A standpipe drains a fog machine's pool if it overfills. This cover must let liquid into the pipe but no fog or splashes.

- Datum: pool floor, z = 0, on the pipe's axis.
- The pipe is 24 mm outside and 20 mm inside, with its lip at z = 57. At its foot is an M32 × 1.5 male thread, 7 mm high.
- Working level z = 37. The fan holds the pool's air 5 mm of water above the outside.
- Worst inflow 2 L/min.
- It must come off by hand for cleaning.
- Neighbouring fittings begin 21 mm from the axis; free height 85 mm.
- Disinfectant, always wet.
- Needed: 300 a year.

A liquid seal does this without moving parts: a bell over the pipe, open only below the working level. It is turned from PP rod, which the disinfectant does not attack.

The bell is 36 mm outside, 3 mm clear of the fittings around it. Its 30.4 mm bore leaves a 3.2 mm gap round the pipe, or 273 mm². At 2 L/min the liquid rises there at about 12 cm/s, a velocity head under 1 mm.

Four 10 mm ports centred at z = 15 let liquid in. Their upper edge, at 20 mm, lies 17 mm under the working level, against the fan's 5 mm. Their area equals the pipe's bore, 314 mm².

The bell is 70 mm high with a 3 mm roof, so 10 mm stays free over the lip. An M32 × 1.5 thread, 9 mm deep at the foot, screws onto the pipe, and the plain round body is the grip. The ports are drilled in a jig.

The model, in CadQuery:

```python
"""Overflow trap."""

import cadquery as cq

TRAP_D, TRAP_BORE, TRAP_H, TRAP_ROOF = 36, 30.4, 70, 3
TRAP_THREAD = 32
TRAP_TAP = 9
TRAP_PORT, TRAP_PORT_Z, TRAP_PORT_TURNS = 10, 15, (0, 90, 180, 270)   # 17 under the working level; the fan presses with 5 mm of water


def make_overflow_trap():
    """A bell, screwed over the standpipe: its ports lie under the liquid, so neither fog nor splashes reach the pipe."""
    bore = cq.Workplane("XY").circle(TRAP_BORE / 2).extrude(TRAP_H - TRAP_ROOF)
    core = cq.Workplane("XY").circle(TRAP_THREAD / 2).extrude(TRAP_TAP)
    trap = cq.Workplane("XY").circle(TRAP_D / 2).extrude(TRAP_H).cut(bore).cut(core)
    port = cq.Workplane("XZ", origin=(0, 0, TRAP_PORT_Z)).circle(TRAP_PORT / 2).extrude(-TRAP_D)
    for turn in TRAP_PORT_TURNS:
        trap = trap.cut(port.rotate((0, 0, 0), (0, 0, 1), turn))
    return trap


result = make_overflow_trap()
```
